- A push rod's pin passes through a two-eared fork. This piece supports the pin's free end in the far ear and closes up the parts on the pin.
- All depths in mm from the near ear's outer face.
- Far ear: 25 thick, from 85 to 110, with a plain 50 bore.
- Pin: 40.025 diameter, ends at 105, with an M10 thread 20 deep in its end.
- Bearing and thrust collars on the pin: their last face lies at 82, is 95 across, and must be pressed toward the pin's shoulder without play.
- The rod pushes and pulls with up to 60 kN, half of it on this ear. The pin does not turn in the fork.
- It must come out from the far side for repair.
- Dusty hall; 800 a year, two to a robot.

A stepped cup does both jobs. Its 50 mm outside slides into the ear and its bore slides over the pin, which leaves a wall of 5 mm. Half the rod's force gives 30,000/(50·25) = 24 MPa in the ear, so plain C45, turned and bored in one chucking, is enough.

The closed end is 9 mm thick and takes a countersunk M10 screw into the pin. For the screw to clamp the collars, nothing else may touch first. So the bore ends 1 mm beyond the pin, and the 70 mm rim stands 1 mm clear of the ear. The open end reaches depth 82, 3 mm out of the ear, and meets the collar there.

The rim also gives a grip for drawing the sleeve out.

The part in build123d (millimetres):

```python
"""Fork sleeve."""

from typing import NamedTuple
from build123d import *

EYE_W = 54
FORK_W = 110
SMALL_BEARING = (40, 68, 19, 14.5)  # ISO 355 32008: bore, outside, width, cup's width
PLAY = 0.03  # comes off a shaft that slips into its bore
TIGHT = 0.025  # interference of a bearing's seat


def spun(profile):
    """A profile of (radius, z) revolved about z."""
    points = [p for k, p in enumerate(profile) if p != profile[k - 1]]
    return Solid.revolve(Face(Wire.make_polygon([(r, 0, z) for r, z in points])), 360, Axis.Z)


def spot(out, x=0.0, y=0.0, z=0.0):
    """A place on a face whose outward direction is out, such as "-Y"."""
    way = [0, 0, 0]
    way["XYZ".index(out[1])] = 1 if out[0] == "+" else -1
    return Plane((x, y, z), (0, 1, 0) if out[1] == "X" else (1, 0, 0), tuple(way)).location


def machine(features):
    """Takes the machined features out of the part that is being built."""
    if features:
        add([tool for feature in features.values() for tool in feature.cut()], mode=Mode.SUBTRACT)


class Turned(NamedTuple):
    """A turned piece from z = start upward: outside and bore are (diameter, z where it ends); every edge has a lead-in."""
    start: float
    outside: tuple
    bore: tuple = ()
    holes: dict = {}
    lead: float = 0.6

    def steps(self, sizes, way):
        """The (radius, z) points of the outside (way 1) or the bore (way -1), from the bottom up."""
        points, z, c = [], self.start, self.lead
        for k, (d, to) in enumerate(sizes):
            r = d / 2
            free_below = d and (k == 0 or way * (d - sizes[k - 1][0]) > 2 * c)
            free_above = d and (k == len(sizes) - 1 or way * (d - sizes[k + 1][0]) > 2 * c)
            points += [(r - way * c, z), (r, z + c)] if free_below else [(r, z)]
            points += [(r, to - c), (r - way * c, to)] if free_above else [(r, to)]
            z = to
        return points

    def profile(self):
        return self.steps(self.outside, 1) + self.steps(self.bore or ((0, self.outside[-1][1]),), -1)[::-1]


class Countersink(NamedTuple):
    """A hole for a countersunk screw ISO 10642 M10."""
    place: Location
    depth: float
    d: float = 11
    head: float = 22.4

    def cut(self):
        return [self.place * spun([(0, 0), (self.head / 2, 0), (self.d / 2, (self.d - self.head) / 2), (self.d / 2, -self.depth), (0, -self.depth)])]


WASHER_T = 9
SMALL_JOURNAL = SMALL_BEARING[0] + TIGHT
FORK_BEARING = (FORK_W - EYE_W) / 2
FORK_SLEEVE = Turned(FORK_BEARING + EYE_W, ((50 - PLAY, 111), (70, 115)), ((SMALL_JOURNAL + PLAY, 106), (0, 115)), {"screw hole": Countersink(spot("+Z", z=115), WASHER_T)})
piece = FORK_SLEEVE

with BuildPart() as part:
    with BuildSketch(Plane.XZ):
        Polygon(*piece.profile(), align=None)
    revolve(axis=Axis.Z)
    machine(piece.holes)

result = part.part
```
